Rain cover for the power electrics at the rear of a spreading drone; 3,000 a year. The electrics are sealed themselves, so the cover only sheds rain, dust and hose water.

Datum: the middle of the cover's front edge, on the seam with the tray below. x runs aft.

- Tray: its edge reaches x = 143 at the middle and, on its rounded corners, 192.5 mm to each side at x = 93. The joint should look continuous.
- Deck: top face 7 mm above the seam. Screws come up through it at x = 90, 122 mm to each side; their tips reach 40 mm above the seam.
- Electrics and leads stand up to 52 mm above the seam between x = 25 and 80, and up to 48 mm from there to x = 116; the leads keep within 120 mm of the middle.
- The battery's plug, 90 mm wide, stands 3 mm in front of the datum. Above 35 mm, keep 15 mm clear behind it.
- Sunlight, and removal with a screwdriver or key.

A large, light shell that lives in the sun suits moulded ASA. The wall is 2 mm.

The roof is a loft with a ridge up to 75 mm high, falling toward the rear; it clears the 52 mm leads and sheds water to the sides. An upright skirt with 2° of draft follows the tray's outline about 1 mm outside it, and a leaning band joins skirt and roof.

Two posts hang from the roof and stand on the deck at the screw positions. Each has a wide bore for its first 21 mm, which leads the long screw, then a pilot in which the screw cuts its own thread over the last 12 mm. No inserts are needed, and no screw shows from above.

At the front a bay, 112 mm wide and 14 mm deep, starts 32 mm up. With the 3 mm gap it gives the battery's plug 17 mm.

The model, in FreeCAD:

```python
"""Tail cover."""

import math
import FreeCAD as App
import Part
from FreeCAD import Vector

SIDES = (-1, 1)
ROOT_R = 1  # in the inside corners of mouldings


def sin(degrees):
    return math.sin(math.radians(degrees))


def cos(degrees):
    return math.cos(math.radians(degrees))


def tan(degrees):
    return math.tan(math.radians(degrees))


def both_sides(half):
    """An outline that is symmetric about x, from its left half."""
    return list(half) + [(x, -y, *rest) for x, y, *rest in half[::-1] if y]


def outline(points):
    """A flat wire through points (x, y, corner radius)."""
    corners = []
    for before, here, after in zip(points[-1:] + points, points, points[1:] + points[:1]):
        at, radius = Vector(here[0], here[1], 0), here[2]
        a = (Vector(before[0], before[1], 0) - at).normalize()
        b = (Vector(after[0], after[1], 0) - at).normalize()
        half = math.degrees(a.getAngle(b)) / 2
        reach = radius / tan(half)
        middle = at + (a + b).normalize() * (radius / sin(half) - radius)
        corners.append((at + a * reach, middle, at + b * reach))
    edges = []
    for corner, following in zip(corners, corners[1:] + corners[:1]):
        edges.append(Part.Arc(*corner).toShape())
        edges.append(Part.LineSegment(corner[2], following[0]).toShape())
    return Part.Wire(edges)


def drafted(points, start, end, draft=1):
    """An outline that narrows by its draft as it is drawn from start to end."""
    wires = []
    for at in (start, end):
        wire = outline(inset(points, abs(at - start) * tan(draft)))
        wire.Placement = App.Placement(Vector(0, 0, at), App.Rotation())
        wires.append(wire)
    return Part.makeLoft(wires, True, True)


def peg(d, at, length, draft=0.6):
    """A boss or a cored hole, of that diameter where it starts; it widens from there, or narrows if the draft is negative."""
    return Part.makeCone(d / 2, d / 2 + length * tan(draft), length, at)


def inset(points, by):
    """The same outline, anticlockwise, with every side moved inward."""
    moved = []
    for before, here, after in zip(points[-1:] + points, points, points[1:] + points[:1]):
        a = Vector(here[0] - before[0], here[1] - before[1], 0).normalize()
        b = Vector(after[0] - here[0], after[1] - here[1], 0).normalize()
        step = (Vector(-a.y, a.x, 0) + Vector(-b.y, b.x, 0)) * (by / (1 + a.dot(b)))
        radius = max(here[2] - by * math.copysign(1, a.cross(b).z), 1)
        moved.append((here[0] + step.x, here[1] + step.y, radius))
    return moved


def tiered(plan, tiers):
    """A ruled loft through one plan; a tier is how far it is moved in, its height at x = 0, and its fall along x."""
    wires = []
    for by, z, fall in tiers:
        wire = outline([(x * math.hypot(1, fall), y, r) for x, y, r in inset(plan, by)])
        tilt = App.Rotation(Vector(0, 1, 0), -math.degrees(math.atan(fall)))
        wire.Placement = App.Placement(Vector(0, 0, z), tilt)
        wires.append(wire)
    return Part.makeLoft(wires, True, True)


def deck_loft(rows, crown, shoulder, foot, droop):
    """All under a roof that sweeps up to a ridge. A row is x, the ridge's half width and height, and the height of the roof's lower part, here called its deck (not the one that the posts stand on); the flank is a curve that is drawn toward two points,
    each so far out from the ridge and at that share of its rise, and it droops under the deck at its end."""
    sections = []
    for x, half, top, deck in rows:
        points = [(half, top), *((half + out, deck + share * (top - deck)) for out, share in (shoulder, foot)), (225, deck - droop)]
        flank = []
        for side in SIDES:
            curve = Part.BezierCurve()
            curve.setPoles([Vector(x, side * y, z) for y, z in points])
            flank.append(curve.toShape())
        ridge = Part.Arc(Vector(x, -half, top), Vector(x, 0, top + crown), Vector(x, half, top)).toShape()
        base = Part.makePolygon([Vector(x, 225, deck - droop), Vector(x, 225, -60), Vector(x, -225, -60), Vector(x, -225, deck - droop)])
        sections.append(Part.Wire([flank[0], ridge, flank[1], *base.Edges]))
    return Part.makeLoft(sections, True, False, False, 8)


def midpoint(edge):
    return edge.valueAt(edge.getParameterByLength(edge.Length / 2))


def inside_corners(part, where):
    """Those of the chosen edges at which two walls meet in a notch."""
    chosen = []
    for edge in part.Edges:
        if edge.Degenerated or not where(edge):
            continue
        at = midpoint(edge)
        normals = [face.normalAt(*face.Surface.parameter(at)) for face in part.ancestorsOfType(edge, Part.Face)]
        if len(normals) == 2:
            a, b = normals
            if math.degrees(a.getAngle(b)) > 50 and part.isInside(at + (a - b) * 0.06, 1e-6, False):
                chosen.append(edge)
    return chosen


ARM_Z = 541
CHANNEL_H = 50
FRAME_TOP = ARM_Z + CHANNEL_H / 2
PILOT = {2.9: 2.3, 3.9: 3.1}  # for screws that cut their own thread
DRAFT = 3  # of the bay's sides
COVER_WALL, SKIRT_DRAFT = 2, 2
TAIL = App.Placement(Vector(-295, 0, FRAME_TOP + 1), App.Rotation(Vector(0, 0, 1), 180))  # x runs aft
TAIL_REAR = [(144, 92, 200), (139, 165, 32), (106, 195, 36)]
TAIL_PLAN = both_sides([*TAIL_REAR, (0, 184, 8)])
TAIL_BAND = (both_sides([*TAIL_REAR, (-106, 173, 40)]), 39, -0.05, 36)
TAIL_ROWS, TAIL_BAY = [(-10, 56, 71, 47), (45, 56, 73, 50), (100, 56, 66, 47), (155, 56, 49, 39)], (14, 56, 32)  # the bay behind the battery's plug: depth, half width, floor
DECK_Z = FRAME_TOP + 6
DECK_T = 2
TAIL_POSTS = [(-385, -122), (-385, 122)]
POST_D = 8.4
POST_LEAD = 21


def hood(plan, band, wall):
    """An upright skirt under a leaning band."""
    edge, foot, fall, lean = band
    skirt = drafted(inset(plan, wall - 20 * tan(SKIRT_DRAFT)), -20, 120, SKIRT_DRAFT)
    return skirt.common(tiered(edge, [(1.5 + wall / cos(lean) + max(rise, -10) * tan(lean), foot + rise, fall) for rise in (-100, -10, 62)]))


def bay_room(wall, radius=3, lid=110):
    """The bay with all its edges rounded, and a wall around it; its sides lean out as they go up."""
    deep, half, floor = TAIL_BAY
    low, high = floor + radius, lid - radius
    a, b = ((z - floor) * tan(DRAFT) - radius / cos(DRAFT) for z in (low, high))
    core = Part.makeWedge(-30 - a, low, -half - a, -half - b, -30 - b,
                          deep + a, high, half + a, half + b, deep + b)
    core = core.rotated(Vector(0, 0, 0), Vector(1, 0, 0), 90)
    return core.makeOffsetShape(radius + wall, 1e-4)


def tail_body(wall=0):
    # from a sloping roof to its inside
    roof = deck_loft(TAIL_ROWS, 2, (50, 0.9), (42, 0.2), 3).translated(Vector(0, 0, -1.1 * wall))
    return roof.common(hood(TAIL_PLAN, TAIL_BAND, wall)).cut(bay_room(wall)).Solids[0]


room = tail_body(COVER_WALL)
shell = tail_body().cut(room)
shell = shell.common(Part.makeBox(400, 600, 200, Vector(-100, -300, 0))).Solids[0]

for x, y in TAIL_POSTS:
    foot = TAIL.inverse().multVec(Vector(x, y, DECK_Z + DECK_T))
    high = Part.makeLine(foot, foot + Vector(0, 0, 100)).common(room).Length
    post = peg(POST_D, foot, high + 5).common(room.translated(Vector(0, 0, 1)))
    shell = shell.fuse(post).removeSplitter()
    shell = shell.cut(peg(5, foot, POST_LEAD, -0.6))
    shell = shell.cut(peg(PILOT[3.9] + 0.2, foot + Vector(0, 0, POST_LEAD), high - POST_LEAD - 2, -0.5)).Solids[0]

    def around_post(edge):
        away = midpoint(edge) - foot - Vector(0, 0, high)
        return away.Length < POST_D and math.hypot(away.x, away.y) > POST_D / 2

    shell = shell.makeFillet(0.8, inside_corners(shell, around_post)).Solids[0]

shell = shell.makeFillet(ROOT_R, inside_corners(shell, lambda edge: edge.Length > 100 and midpoint(edge).z > 40))

result = shell.Solids[0]
Part.show(result)
```
